A rotary switch snaps over by means of two opposed, spring-loaded sliders that press on a star on its shaft. Both are the same part, so we need 200,000 a year. Distances are from the shaft's axis.

The star has two opposite points, rounded to 1 mm about centres at 7.2 mm radius. It swings 57° to either side of the slider's line. The slider should hold it at both ends, give way as a point passes the middle, and then throw it on. The star must not come to rest in the middle.

Each slider runs in a channel 12 mm high, 14.7 mm wide at its mouth and 14.5 mm at its floor, with its end wall at 19.4 mm. The spring stands on that wall: 9.6 mm outside, 1.2 mm wire, 15.8 mm free, 7.2 mm solid, 8.6 N/mm. Each side should store about 0.19 J between end position and middle.

Channel and star are glass-filled nylon, greased for life.

The slider is a cup round its spring with a pointed nose toward the star. It is moulded in acetal, which runs well on glass-filled nylon.

At rest the spring is 13.1 mm long and pushes with 2.7 x 8.6 = 23 N. A passing point lifts the slider 4.5 mm, which raises this to 62 N and stores (23 + 62) / 2 x 4.5 = 191 N mm, the 0.19 J asked for. The spring is then 8.6 mm long, 1.4 mm clear of solid.

The nose has hollow flanks of 12 mm radius that reach 25° at the tip. The tip is rounded to only 1 mm; whether grease still lets the star balance there must be tested. Beside the 11 mm wide nose the face is flat, and there the star's points rest at either end of the swing.

The body is 14.2 x 11.7 mm, with 0.15 to 0.25 mm of play a side across the channel. Overall length is 11 mm, so the open end stops 0.2 mm short of the channel's wall at full lift.

CAD program (FreeCAD, mm):

```python
"""Detent slider. A cup for the detent spring; z runs from its open end toward the pointed nose."""

import FreeCAD as App
import Part
from FreeCAD import Vector
from math import asin, cos, radians, sin, tan

DRAFT = 0.5
PLAY = 0.2  # a side, between mouldings that run on each other
FIT = 0.1  # a side, between mouldings that nest
WALL = 1.5
BLOCK_W = 42
THROW, LOST = 90, 24  # degrees; the throw of the switch's handle, and how much further the star turns
SWING = THROW + LOST  # of the star, which goes over centre half way
LOBE_PITCH_R = 7.2
LOBE_R = 1
NOSE_R, NOSE_W, FLANK_R = 1, 11, 12
SLIDER_W, SLIDER_H, SLIDER_SEAT, SLIDER_END = 14.2, 11.7, 6.3, 14.7
SLIDER_FACE = LOBE_PITCH_R * cos(radians(SWING / 2)) + LOBE_R
DETENT_SPRING = (1.2, 9.6, 4, 15.8, BLOCK_W / 2 - WALL - FIT - SLIDER_SEAT)  # ends ground


def inset(height):
    """How far the mould's draft brings a wall in at this height."""
    return height * tan(radians(DRAFT))


def rounded_rectangle(width, depth, radius, z):
    """A wire centred on the z axis."""
    x, y = width / 2 - radius, depth / 2 - radius
    arcs = []
    for i, (cx, cy) in enumerate([(x, y), (-x, y), (-x, -y), (x, -y)]):
        circle = Part.Circle(Vector(cx, cy, z), Vector(0, 0, 1), radius)
        arcs.append(circle.toShape(radians(90 * i), radians(90 * (i + 1))))
    edges = []
    for arc, following in zip(arcs, arcs[1:] + arcs[:1]):
        start = arc.valueAt(arc.LastParameter)
        end = following.valueAt(following.FirstParameter)
        edges += [arc, Part.makeLine(start, end)]
    return Part.Wire(edges)


face, half = SLIDER_END - SLIDER_FACE, NOSE_W / 2

# Body, its walls leaning in by the draft
d = inset(SLIDER_END)
body = Part.makeLoft([
    rounded_rectangle(SLIDER_H, SLIDER_W, 1, 0),
    rounded_rectangle(SLIDER_H - 2 * d, SLIDER_W - 2 * d, 1 - d, SLIDER_END),
], True, True)

# Nose outline: two hollow flanks that run into a rounded point
sweep = asin(half / (FLANK_R + NOSE_R))


def flank(side, angle):
    """The point on a flank at this angle from its foot."""
    return Vector(
        -SLIDER_H,
        side * (half - FLANK_R * sin(angle)),
        face + FLANK_R * (1 - cos(angle)),
    )


nose_z = face + FLANK_R - (FLANK_R + NOSE_R) * cos(sweep)
tip = Vector(-SLIDER_H, 0, nose_z + NOSE_R)
base = Part.makePolygon([
    flank(-1, 0),
    Vector(-SLIDER_H, -SLIDER_W, face),
    Vector(-SLIDER_H, -SLIDER_W, 0),
    Vector(-SLIDER_H, SLIDER_W, 0),
    Vector(-SLIDER_H, SLIDER_W, face),
    flank(1, 0),
])
outline = Part.Wire(base.Edges + [
    Part.Arc(flank(1, 0), flank(1, sweep / 2), flank(1, sweep)).toShape(),
    Part.Arc(flank(1, sweep), tip, flank(-1, sweep)).toShape(),
    Part.Arc(flank(-1, sweep), flank(-1, sweep / 2), flank(-1, 0)).toShape(),
])
nose = Part.Face(outline).extrude(Vector(2 * SLIDER_H, 0, 0))

# Spring pocket
pocket_r = DETENT_SPRING[1] / 2 + PLAY
pocket_depth = SLIDER_END - SLIDER_SEAT
pocket = Part.makeCone(pocket_r, pocket_r - inset(pocket_depth), pocket_depth)

slider = body.common(nose).cut(pocket)

result = slider
Part.show(result)
```
